The user of a mains appliance sets it to automatic, off or reverse with a thumb. This part links the thumb to a slide switch inside.

Datum: the cover's inner face; plus is inward.
- Cover: 2.2 mm thick, with a slot 7.5 x 14.6 mm.
- Switch: its face is at +9.3. Its stem, 3 x 3 mm, stands out of that face to +2.3 and moves 3 mm each way from the middle, with detents.
- The slot's ends must stop the part just past the outer detents, so that the switch's own stops aren't forced.
- The slot must stay covered at every setting, since live parts lie behind it.
- The part is put in from inside, before the switch, and needs no fixing of its own.
- Indoor use, thumb force only.
- 100,000 a year.

Three jobs fall to one moulding: knob, shutter and coupling. The load is only a thumb's, so ABS serves.

The knob is 7 x 8 mm at its base and stands 4 mm above the cover. In the 14.6 mm slot it can move 3.3 mm each way, just past the 3 mm detents.

Behind the cover a skirt of 11 x 22 mm shuts the slot. At either end of travel it still overlaps the slot's end by 0.4 mm, and by 1.75 mm along the sides.

A square socket runs from the back into the knob and takes the stem with about 0.15 mm of play. It is closed by 2 mm of plastic at the thumb. Its tail ends 0.2 mm short of the switch's face and the skirt starts 0.2 mm behind the cover, so the part is trapped without a screw. The knob and tail taper away from the skirt, which lets the mould open in a straight line.

The part in FreeCAD (millimetres):

```python
"""Slider. The cover's inner face, the brief's datum, lies at z = 7.2 (END_FLOOR); z rises inward."""

import math

import FreeCAD as App
import Part
from FreeCAD import Vector

WALL, DRAFT, FINE_DRAFT = 2.2, 1, 0.6
PANEL_H = 5
MODE_Z = 16.5
KNOB_W = 7
KNOB_L = 8
STEM = 3
END_FLOOR = PANEL_H + WALL
SKIRT_Z, SKIRT_L = END_FLOOR + 0.2, 22


def rectangle(length, width, z):
    """Makes a rectangular wire centred on the z axis."""
    x, y = length / 2, width / 2
    return Part.makePolygon(
        [Vector(-x, -y, z), Vector(x, -y, z), Vector(x, y, z), Vector(-x, y, z), Vector(-x, -y, z)]
    )


def block(length, width, wide_z, narrow_z, draft=DRAFT):
    """Makes a drafted block that has its full size at wide_z."""
    inset = 2 * abs(narrow_z - wide_z) * math.tan(math.radians(draft))
    wide = rectangle(length, width, wide_z)
    narrow = rectangle(length - inset, width - inset, narrow_z)
    return Part.makeLoft([wide, narrow], True, True)


skirt = Part.makeBox(KNOB_W + 4, SKIRT_L, 1.5, Vector(-(KNOB_W + 4) / 2, -SKIRT_L / 2, SKIRT_Z))
knob = block(KNOB_W, KNOB_L, SKIRT_Z, 1)
knob = knob.makeFillet(1, [e for e in knob.Edges if e.CenterOfMass.z < 1.01])
stem = block(STEM + 3.4, STEM + 3.4, SKIRT_Z + 1.5, MODE_Z - 0.2)
socket = block(STEM + 0.3, STEM + 0.3, MODE_Z, 3, FINE_DRAFT)

result = skirt.fuse(knob).fuse(stem).cut(socket)
Part.show(result)
```
